Two of these side plates make the tail that steadies a two-wheeled rover. Places are (rearward, up) from the axle in mm, with the ground at -79.3.

- Root block: M3 screws at (68, 0), (78, 0) and (78, -7).
- The body's flat rear panel stands 61 mm behind the axle, from 15 mm below it to 15 above, and the plate must clear it. From (60, -31) down, the body's rear slopes in to the belly's end.
- Foot block: M3 screws at (101, -54.8) and (102, -62.8).
- A roller housing 16 mm across passes through at (118, -57.3). Its rollers have a radius of 22 mm and sink almost 10 mm in loose sand; the plate should stay out of it.
- Stones 30 mm high pass under the body, whose belly ends at (55, -41), and must be led under the tail.
- If the rover rolls over, this part must hold the body nearly level. The wheels' radius is 80 mm.
- Load: 56 N sideways at (124, 76) in a knock.
- The tether pulls on the foot block at (148, -61) with up to 100 N, rearward or sideways. A knock on one roller, 28.5 mm to the side of the tail's middle, gives 56 N upward.
- Low mass. Four a year.

All the holes lie in one plane, so this is a flat plate, laser-cut from 3 mm 7075-T6.

Upward it forms an arch that tops out 82 mm above the axle. Upside down, that is almost the wheels' radius, so the body lies within a degree or so of level. Downward it ends 10.5 mm above the rollers' track, just clear of the sand when they sink. From the belly to that edge runs a keel of 31.5 degrees, which stones can push up.

Three windows take out weight. They leave legs about 6.7 mm wide in the arch; the rear one narrows to about 5 at its foot. The knock acts some 83 mm from the front leg's foot; shared by two legs, it gives 56 × 83 / 2 / 10 mm³ = 230 MPa there. The rear leg's foot is nearer, at 65 mm, but narrower: 56 × 65 / 2 / 7.5 mm³ = 243 MPa, half the yield. The legs may not share evenly: the rear one is shorter, but stands on the slim bars round the windows, while the front one stands at the root block. Either alone would see 465 or 485 MPa, close to the yield, so this needs a test.

Between the two lower windows a strut about 16 mm wide carries the tether's pull to the root block. Sideways, 89 mm from the nearest root screw and shared by two plates, the pull gives 100 × 89 / 2 / 24 mm³ = 185 MPa, under 40% of the yield. The rearward pull loads the plates in their own plane, and stresses them less. The roller's knock also bends them sideways, as it acts 28.5 mm off the middle, but only by 56 × 28.5 / 2 / 24 mm³ = 33 MPa.

The screw holes are 3.4 mm, and the housing's hole is 16.3. The plate is tumbled and anodised.

The model, in FreeCAD:

```python
"""Tail frame. x backward from the axle, y up."""

import math
import FreeCAD as App
import Part
from FreeCAD import Vector

WHEEL_R = 80
BLADES = 16
BLADE_T = 3
WHEEL_TURN = 14
BLADE_STEP = 360 / BLADES
AXLE_Z = WHEEL_R * math.cos(math.radians(BLADE_STEP - WHEEL_TURN)) + BLADE_T / 2 * math.sin(math.radians(BLADE_STEP - WHEEL_TURN))
TAIL_T = 3
ROLLER_D = 44
ROLLER_Y = 118
ROLLER_AT = (ROLLER_Y, ROLLER_D / 2 - AXLE_Z)
HOUSING_NOSE_D = 16
FOOT_R = 11.5
FOOT_HOLES = [(-17, 2.5), (-16, -5.5)]
KEEL_TIP, KEEL_ANGLE, KEEL_Z, HEEL_Y = (56, -43), 31.5, ROLLER_AT[1] - FOOT_R, 127  # the keel leads an edge from the belly to the rollers
KEEL_END_Y = KEEL_TIP[0] + (KEEL_TIP[1] - KEEL_Z) / math.tan(math.radians(KEEL_ANGLE))
TAIL_OUTLINE = [(61.5, 0.5, 4), (135, 109.5, 15.5), (146.5, 10, 120), (HEEL_Y, KEEL_Z, FOOT_R), (KEEL_END_Y, KEEL_Z, 8), (*KEEL_TIP, 2), (61.5, -32, 10)]
TAIL_WINDOWS = [[(75.5, 9, 2), (130.5, 91, 11.5), (140, 9.5, 3)],
                [(96, 2.5, 4), (138.5, 3, 3), (128, -42, 4), (104, -42, 6), (87, -15, 6)],
                [(68, -13, 2), (93, -58, 2), (68, -43, 3)]]
TAIL_BOLTS = [(68, 0), (78, 0), (78, -7)]
THREADS = {2: (0.4, 2.4, 3.8, 1.5), 2.5: (0.45, 2.9, 4.5, 2), 3: (0.5, 3.4, 5.5, 2.5), 4: (0.7, 4.5, 7, 3)}


def clearance(size):
    return THREADS[size][1]


def outline(corners):
    """A face through corners (u, v, radius)."""
    points = [Vector(u, v, 0) for u, v, _ in corners]
    arcs = []
    for i, (_, _, radius) in enumerate(corners):
        corner = points[i]
        back = (points[i - 1] - corner).normalize()
        ahead = (points[(i + 1) % len(points)] - corner).normalize()
        half = back.getAngle(ahead) / 2
        reach = radius / math.tan(half)
        middle = (back + ahead).normalize() * (radius / math.sin(half) - radius)
        arcs.append((corner + back * reach, corner + middle, corner + ahead * reach))
    edges = []
    for i, (start, middle, end) in enumerate(arcs):
        edges.append(Part.Arc(start, middle, end).toShape())
        edges.append(Part.LineSegment(end, arcs[(i + 1) % len(arcs)][0]).toShape())
    return Part.Face(Part.Wire(edges))


TAIL_SCREWS = TAIL_BOLTS + [(ROLLER_AT[0] + y, ROLLER_AT[1] + z) for y, z in FOOT_HOLES]

tail = outline(TAIL_OUTLINE).extrude(Vector(0, 0, TAIL_T))
for window in TAIL_WINDOWS:
    tail = tail.cut(outline(window).extrude(Vector(0, 0, TAIL_T)))
for x, y in TAIL_SCREWS:
    tail = tail.cut(Part.makeCylinder(clearance(3) / 2, TAIL_T + 2, Vector(x, y, -1)))
tail = tail.cut(Part.makeCylinder(HOUSING_NOSE_D / 2 + 0.15, TAIL_T + 2, Vector(*ROLLER_AT, -1)))

result = tail
Part.show(result)
```
